Right half of a toy tank's cannon, which tips by hand. Pivot at x 0, y 0; x forward, y up, z right of the joint plane; mm. Reference setting: barrel 10° up.

- Left half: pegs 5.4 × 1.5 with screw pilots at (−39, 41.8), (9.4, 31.5), (−63.4, −9.6), (68.4, 20).
- Cheek: bore 34.8 on the pivot, ending at z 27.1; inner face z 14.4 below y −12.4, 17.9 above.
- Lamp board: 28 × 1.2, back at z 23.5, centre hole 4.6, key hole 2.2 at (0, −11); a dome boss clamps it, screwed from inside.
- Lamp leads: two, with a plug 4.25 × 3.2 already on; a tie 2.5 wide holds them inside the shell.
- Round cap: 34.4, at (−50, 18.6), key peg 3 at radius 13.5, −84°; one screw at its centre, from inside.
- Turret base: 24 wide, top y −18.5 as far as x 16.3, tail y −6.5; the cannon tips −10° to +15° over it and stops on it.
- Click spring: eyes 2.8 at (±16, 20.9), 6 wide.
- Screws: 2.6 × 8 tapping, head 4.9 × 2.2, throughout.
- 2 N m at the stops. Muzzle under 10 deep.
- 100,000 a year.

Splitting the cannon on its middle plane lets spring, lamp leads and screws go in before it closes. This half is an ABS injection moulding with a 1.2 mm skin.

The trunnion is a hollow tube, 34.6 across and 9.4 long, ending 0.2 short of the cheek's ledge. It is wide enough to hold the lamp board. Inside it a ribbed post gives the dome's screw a seat, a peg keys the board, and a 5.8 hole brings the leads through.

The belly is cut to the shape that the turret base sweeps, so the ends of the opening are the stops. At the front the contact is centred about 14 mm ahead of the pivot, so 2 N m gives 143 N, and solid pads back both ends.

Four tubes take the left half's pegs in 5.6 sockets and sink the screw heads. A blind plate about 1 thick closes the barrel 6.5 behind the muzzle. The cap sits in a 34.8 recess, and short pegs carry the spring's eyes.

The model, in CadQuery:

```python
"""Right shell."""

import math
import cadquery as cq

ARC = "arc"  # marks the middle point of an arc in an outline
WALL, DRAFT, CORE_DRAFT, SHUT_DRAFT = 1.5, 1.2, 0.6, 3.2  # the last on edges where the mould's halves shut on each other
SKIN = 1.2  # the faceted and curved outer walls
LEAN, SHUT_LEAN = math.tan(math.radians(DRAFT)), math.tan(math.radians(SHUT_DRAFT))
PLAY, LEAD_IN = 0.2, 0.3
CLEAR_D = 3
BOSS_D = 5.4
HEAD_ROOM = 5.5
PEG_D = 3
LAMP_T = 1.2
LAMP_SEAT = 23.5
LAMP_KEY = (0, -11)
LAMP_WIRE = (0, 9.5)
LAMP_WIRE_D = 5.8
LAMP_HOLE = 4.6
TIE_AT = (-4.6, 9.5)
TIE_POST = 3
TIE_Z = 10
ELEVATION = 10
PITCH_RANGE = (-10, 15)
PIVOT = (2, 29.5)  # the pivot in the coordinates of TOWER, the turret base's side profile
TOWER, TOWER_Y, TOWER_BACK_Y = [(-35.6, 0), (18.6, 0), (18.3, 11), (-11, 11), (-22, 23), (-31.6, 23)], 12, 7
BELLY_GAP = (-24, 15)  # the cannon is open below, over the tower
STOP_PADS = [[(13, -18), (22.6, -15), (22.6, -13), (13, -14.4)], [(-45.4, -10.6), (-36, -9), (-36, -6.8), (-45.4, -8.4)]]
LEAF_SPAN = 32
LEAF_W = 6
LEAF_Z = 20.9
LEAF_PIN = 2.6
CHIN_Y, FLANK_Y, BROW_Y, BEVEL = 14, 17.5, 19.5, 1.9
CHIN = [(-72.3, 8), (-69, -14.3), (-48, -16.6), (-44.4, -10.8), (-33, -9), (-17, -11), (-7, -18.6), (8, -18.6), (20.3, -15.6), (24.4, -10.2),
        (23.2, 8), (8, 24), (-60, 24)]
LOBE, LOBE_R = (-52.3, 19), 24.3
CRESCENT = (16, 22, 180, 340, 0.7)  # on the lobe, under the cap: radii, angles, height
FLANK = [(-46, 6.2), (-20, 7.4), (9.6, 7.4), (11.9, 33), (-20, 37), (-46, 37)]
BROW = [(-77.2, 19.4), (-77.2, 23.8), (-67.6, 39, ARC), (-45, 48.1), (-14, 44.8, ARC), (15.9, 35), (12.3, 24.8), (-9, 29, ARC), (-44, 29.8),
        (-52, 19.2)]
RAMP = [(-49.7, 46.6), (-37, 51.7), (-23.2, 50.8), (-20.4, 44.5), (-22, 39), (-47, 39)]
HUMP_TOP, HUMP_Y = [(-30, 50.4), (-22, 50.7), (-8, 47, ARC), (7.5, 39.2), (5, 31), (-30, 40)], 9.5
FIN, FIN_Y = [(-50.2, 44.5), (-47.4, 57.3), (-44.6, 57.3), (-23.4, 50.9), (-20.6, 44.5)], (13.8, 16.2)
TOP_RIBS, LOOP_X, LOOP = (-21, -16.5), -1.7, (40, 50.2, 6.6, 2.2)  # foot, top, half width, thickness
BARREL_RISE, BARREL_H, BARREL_W, BARREL_R = 15.7, 17.2, 16, 12
BARREL = [(8, 0), (50.4, 0), (51.2, 1.5), (75.6, 1.5), (76.1, 0.7), (77, 0.7), (77.6, 1.8), (83.7, 1.8)]  # along it, proud of it
BORE = [(10, 0), (52, 0), (53, 1.3), (74, 1.3), (75, 0.4), (78.4, 0.4), (79.4, 1.3), (86, 1.3)]
MUZZLE_TAB, MUZZLE_PLATE = (80, 90.4, -0.6, 9.2), 76.7  # a blind plate keeps fingers out of the barrel
SHELL_SCREWS, SHELL_TIES = [(-39, 41.8), (9.4, 31.5), (-63.4, -9.6), (68.4, 20)], (90, 70, 225, 280)  # a rib ties each boss to the wall
TRUNNION_R, TRUNNION_END = 17.3, 26.9
CAP_AT, CAP_KEY, CAP_TURN = (-50, 18.6), 13.5, 6
CAP = [(17.2, 0), (17, 5.2), (16.3, 5.5), (16.2, 7.2), (11.8, 11.6), (9.6, 11.6), (7.8, 9.6), (0, 9.6)]


def inset(outline, by):
    """The outline with every edge moved inward."""
    p, n = [complex(*q[:2]) for q in outline], len(outline)
    way = lambda i, j: (p[j % n] - p[i % n]) / abs(p[j % n] - p[i % n])
    inward = 1j if sum((p[i - 1].conjugate() * p[i]).imag for i in range(n)) > 0 else -1j
    moved = []
    for i, q in enumerate(outline):
        before, after = way(i - 1, i), way(i, i + 1)
        if ARC in q:
            before = after = before * after / way(i - 1, i + 1)
        if ARC in outline[i - 1]:
            before *= way(i - 2, i) / way(i - 2, i - 1)
        if ARC in outline[(i + 1) % n]:
            after *= way(i, i + 2) / way(i + 1, i + 2)
        spot = p[i] + by * inward * (before + after) / (1 + (before.conjugate() * after).real)
        moved.append((spot.real, spot.imag, *q[2:]))
    return moved


def loop(outline, plane="XY", height=0):
    """The outline as a closed wire of lines and arcs."""
    path = cq.Workplane(plane).workplane(offset=height).moveTo(*outline[0])
    for before, q in zip(outline, outline[1:]):
        if ARC in before:
            path = path.threePointArc(before[:2], q[:2])
        elif ARC not in q:
            path = path.lineTo(*q)
    return path.close()


def lofted(*levels, plane="XY"):
    """A ruled solid through (height, outline) levels."""
    return cq.Workplane(obj=cq.Solid.makeLoft([loop(outline, plane, height).val() for height, outline in levels], True))


def prism(outline, start, end, draft=DRAFT, bevel=0, plane="XY"):
    """The outline drawn from start to end, narrowing by the draft, with a bevel round its far edge."""
    lean, edge = math.tan(math.radians(draft)), end - math.copysign(bevel, end - start)
    levels = [(start, outline), (edge, inset(outline, lean * abs(edge - start)))]
    if bevel:
        levels.append((end, inset(levels[1][1], bevel)))
    return lofted(*levels, plane=plane)


def box(x0, x1, y0, y1):
    return [(x0, y0), (x1, y0), (x1, y1), (x0, y1)]


def pad(x0, x1, y0, y1, start, end, draft=DRAFT, bevel=0):
    return prism(box(x0, x1, y0, y1), start, end, draft, bevel)


def turned(profile, x=0, y=0):
    """A half section (radius, height) revolved about an upright axis."""
    return loop(profile, "XZ").revolve(360, (0, 0, 0), (0, 1, 0)).translate((x, y, 0))


def upright(shape, angle):
    """The shape turned about the Z axis."""
    return shape.rotate((0, 0, 0), (0, 0, 1), angle)


def post(x, y, d, tip, root, draft=CORE_DRAFT):
    """A round post or pocket, d across at its tip and wider by the draft at its root."""
    return turned([(0, tip), (d / 2, tip), (d / 2 + abs(root - tip) * math.tan(math.radians(draft)), root), (0, root)], x, y)


def bore(x, y, d, mouth, floor):
    """A straight hole with a lead-in at its mouth."""
    return turned([(0, mouth), (d / 2 + LEAD_IN, mouth), (d / 2, mouth + math.copysign(LEAD_IN, floor - mouth)), (d / 2, floor), (0, floor)], x, y)


def peg(x, y, d, tip, root):
    """A straight peg with a lead-in at its tip."""
    return turned([(0, tip), (d / 2 - LEAD_IN, tip), (d / 2, tip + math.copysign(LEAD_IN, root - tip)), (d / 2, root), (0, root)], x, y)


def polar(r, degrees):
    return r * math.cos(math.radians(degrees)), r * math.sin(math.radians(degrees))


def sector(r0, r1, a0, a1):
    middle = (a0 + a1) / 2
    return [polar(r1, a0), (*polar(r1, middle), ARC), polar(r1, a1), polar(r0, a1), (*polar(r0, middle), ARC), polar(r0, a0)]


def barrel_form(stations, wall=0):
    """Half of the barrel, a rounded square along its axis; with a wall, its bore."""
    sections = []
    for along, proud in stations:
        h, w, r = (size + proud - wall for size in (BARREL_H, BARREL_W, BARREL_R))
        slope = math.radians(2)
        middle = h - r / math.cos(slope) - (w - r) * math.tan(slope)
        side = [(h, 0), (middle + r * math.cos(slope), w - r + r * math.sin(slope)), (middle + r * math.sqrt(0.5), w - r + r * math.sqrt(0.5), ARC),
                (middle, w)]
        sections.append((along, [(BARREL_RISE + way * u, *rest) for way in (1, -1) for u, *rest in side[::way]]))
    return upright(lofted(*sections, plane="YZ"), ELEVATION)


def muzzle_lean():
    """All that lies ahead of the muzzle's end, which leans back toward the sides."""
    return upright(pad(BARREL[-1][0], 110, -20, 50, 0, 30, -SHUT_DRAFT), ELEVATION)


def disc(x, y, r, top, bevel):
    return turned([(0, 0), (r, 0), (r - (top - bevel) * LEAN, top - bevel), (r - top * LEAN - bevel, top), (0, top)], x, y)


def cannon_form(wall=0):
    """The outside of half the cannon, or with a wall the room in it."""
    bevel = BEVEL - 0.6 * wall
    if wall:
        ramp = prism(inset(RAMP, wall + 0.3), 0, FIN_Y[0] - 0.6)  # between the fins
        barrel = barrel_form(BORE, wall)
    else:
        ramp_foot = [(x + 0.6 * (k in (2, 3)), y) for k, (x, y) in enumerate(inset(RAMP, FIN_Y[0] * LEAN))]  # only its front is formed by the cavity
        ramp = lofted((0, ramp_foot), (FIN_Y[0], RAMP))
        barrel = barrel_form(BARREL).cut(muzzle_lean())
    return (
        prism(inset(BROW, wall), 0, BROW_Y - wall, bevel=bevel)
        .union(prism(inset(CHIN, wall), 0, CHIN_Y - wall, bevel=0.8 - wall / 3))
        .union(prism(inset(FLANK, wall), 0, FLANK_Y - wall, bevel=0.8 - wall / 3))
        .union(disc(*LOBE, LOBE_R - wall, FLANK_Y - wall, bevel))
        .union(prism(inset(HUMP_TOP, wall), 0, HUMP_Y - wall, bevel=bevel))
        .union(ramp)
        .union(barrel)
        .union(post(0, 0, 2 * (TRUNNION_R - wall), FLANK_Y - wall, 0, DRAFT))
    )


def muzzle_tab():
    """A wedge that points forward from the side of the muzzle."""
    s0, s1, h0, h1 = MUZZLE_TAB
    side = BARREL_W + BARREL[-1][1]
    sections = [(along, [(BARREL_RISE + h0 + less, side - thick), (BARREL_RISE + h1 - less, side - thick),
                         (BARREL_RISE + h1 - less - 0.1, side - 0.3), (BARREL_RISE + h0 + less + 0.1, side - 0.3)])
                for along, less, thick in ((s0, 0, 3.6), (BARREL[-1][0], 0.1, 4.4), (s1, 0.5, 1.8))]
    return upright(lofted(*sections, plane="YZ"), ELEVATION)


def hoop(less, half_thick, draft=DRAFT):
    """Half of the loop on the cannon's back, or with less, of its eye."""
    foot, top, half, _ = LOOP
    outline = [(foot, 0), (top - less, 0), (top - less - 0.2, half - 2.6 - less / 2), (top - 2.2 - less * 0.7, half - 0.6 - less),
               (foot, half + 0.4 - less)]
    return prism(outline, LOOP_X - half_thick, LOOP_X + half_thick, 0, plane="YZ").intersect(
        pad(LOOP_X - half_thick, LOOP_X + half_thick, foot - 1, top + 1, 0, half + 1, draft))


def loop_window():
    return hoop(LOOP[3] * 0.8, LOOP[3], SHUT_DRAFT)


def belly_opening():
    """The way in for the turret base; its two ends are the stops of the pitch."""
    tower = [(x - PIVOT[0], z - PIVOT[1]) for x, z in TOWER]
    opening = pad(*BELLY_GAP, -PIVOT[1], -5, 0, TOWER_Y + 0.45, SHUT_DRAFT)
    for pitch, touch in zip(PITCH_RANGE, (TOWER_Y, TOWER_BACK_Y)):
        opening = opening.union(upright(prism(inset(tower, -touch * SHUT_LEAN), 0, TOWER_Y + 0.45, SHUT_DRAFT), -pitch))
    return opening


def shell():
    """What the two shells of the cannon have in common."""
    room = (
        cannon_form(SKIN)
        .cut(upright(pad(MUZZLE_PLATE - 0.5, MUZZLE_PLATE + 0.5, -10, 45, 0, 20, -CORE_DRAFT), ELEVATION))
        .cut(post(*CAP_AT, 2 * (CAP[0][0] + 0.2 + WALL), FLANK_Y - WALL, BROW_Y))
        .cut(post(0, 0, 2 * TRUNNION_R + 6, FLANK_Y - WALL, BROW_Y))  # thicker under the trunnion
    )
    for outline in STOP_PADS:
        room = room.cut(prism(outline, CHIN_Y, 0, CORE_DRAFT))
    for side in (1, -1):  # seats of the click leaf
        room = room.cut(post(side * LEAF_SPAN / 2, LEAF_Z, 3.8, LEAF_W / 2 + PLAY, BROW_Y))

    half_shell = (
        cannon_form()
        .union(prism(FIN, *FIN_Y, bevel=0.5))
        .union(prism(sector(*CRESCENT[:4]), FLANK_Y - 0.5, FLANK_Y + CRESCENT[4], bevel=0.5).translate((*LOBE, 0)))
    )
    for x in TOP_RIBS:
        half_shell = half_shell.union(prism(box(x - 1.2, x + 1.2, 46, 50.9 - (x - TOP_RIBS[0]) * 0.2), 0, HUMP_Y + 1, bevel=0.9))
    half_shell = half_shell.union(hoop(0, LOOP[3] / 2).cut(loop_window())).cut(room)
    mid_wall = cannon_form(WALL / 2)
    for (x, y), turn in zip(SHELL_SCREWS, SHELL_TIES):
        tie = upright(pad(2.2, 11, -0.7, 0.7, 0, BROW_Y - 1, -CORE_DRAFT), turn).translate((x, y, 0))
        half_shell = half_shell.union(tie.intersect(mid_wall))
    half_shell = half_shell.union(muzzle_tab()).cut(belly_opening())
    for side in (1, -1):
        half_shell = half_shell.union(peg(side * LEAF_SPAN / 2, LEAF_Z, LEAF_PIN, 0.3, LEAF_W / 2 + PLAY))
    half_shell = half_shell.union(post(*TIE_AT, TIE_POST - 0.06, TIE_Z - 1, FLANK_Y - 1))

    # seat of the breech cap
    key_x, key_y = polar(CAP_KEY, CAP_TURN - 90)
    half_shell = (
        half_shell
        .cut(post(*CAP_AT, 2 * (CAP[0][0] + 0.2), FLANK_Y, BROW_Y + 1))
        .cut(cq.Workplane(origin=(*CAP_AT, FLANK_Y)).circle(CLEAR_D / 2).extrude(-WALL))
        .cut(cq.Workplane(origin=(CAP_AT[0] + key_x, CAP_AT[1] + key_y, FLANK_Y)).circle(PEG_D / 2 + 0.15).extrude(-WALL))
    )

    # hollow trunnion, with the seat of the lamp board
    half_shell = half_shell.union(turned([(TRUNNION_R, FLANK_Y), (TRUNNION_R - 0.16, TRUNNION_END - 0.4), (TRUNNION_R - 0.45, TRUNNION_END),
                                          (TRUNNION_R - 1.4, TRUNNION_END), (TRUNNION_R - WALL, FLANK_Y)]))
    for angle in (45, 135, 225, 315):  # ribs that carry the dome's post
        half_shell = half_shell.union(upright(pad(BOSS_D / 2, TRUNNION_R - 0.8, -0.6, 0.6, FLANK_Y, LAMP_SEAT - 1, CORE_DRAFT), angle))
    return (
        half_shell
        .union(post(0, 0, HEAD_ROOM + 2.4, LAMP_SEAT, FLANK_Y))
        .union(post(0, 0, LAMP_HOLE - PLAY, LAMP_SEAT + LAMP_T - PLAY, LAMP_SEAT))
        .union(post(*LAMP_KEY, 3.4, LAMP_SEAT, FLANK_Y))
        .union(peg(*LAMP_KEY, 1.8, LAMP_SEAT + LAMP_T + 0.6, LAMP_SEAT))
        .cut(post(0, 0, HEAD_ROOM - 0.2, LAMP_SEAT - WALL, FLANK_Y - WALL))
        .cut(bore(0, 0, CLEAR_D, LAMP_SEAT - WALL, LAMP_SEAT + LAMP_T))
        .cut(cq.Workplane(origin=(*LAMP_WIRE, FLANK_Y)).circle(LAMP_WIRE_D / 2).extrude(-2 * WALL))
    )


x, y = SHELL_SCREWS[2]
right = shell().union(
    pad(x - 3.2, x + 3.2, y - 8, y, 0, CHIN_Y, -CORE_DRAFT).intersect(cannon_form(SKIN / 2)))  # joins the lowest screw's tube to the chin
outside = cannon_form()
for x, y in SHELL_SCREWS:
    right = (
        right
        .union(post(x, y, HEAD_ROOM + 2.4, 0, BROW_Y).intersect(outside))
        .cut(post(x, y, HEAD_ROOM - 0.2, 2 * WALL, BROW_Y))
        .cut(bore(x, y, CLEAR_D, 2 * WALL, 0))
        .cut(bore(x, y, BOSS_D + PLAY, 0, WALL))
    )

result = right
```
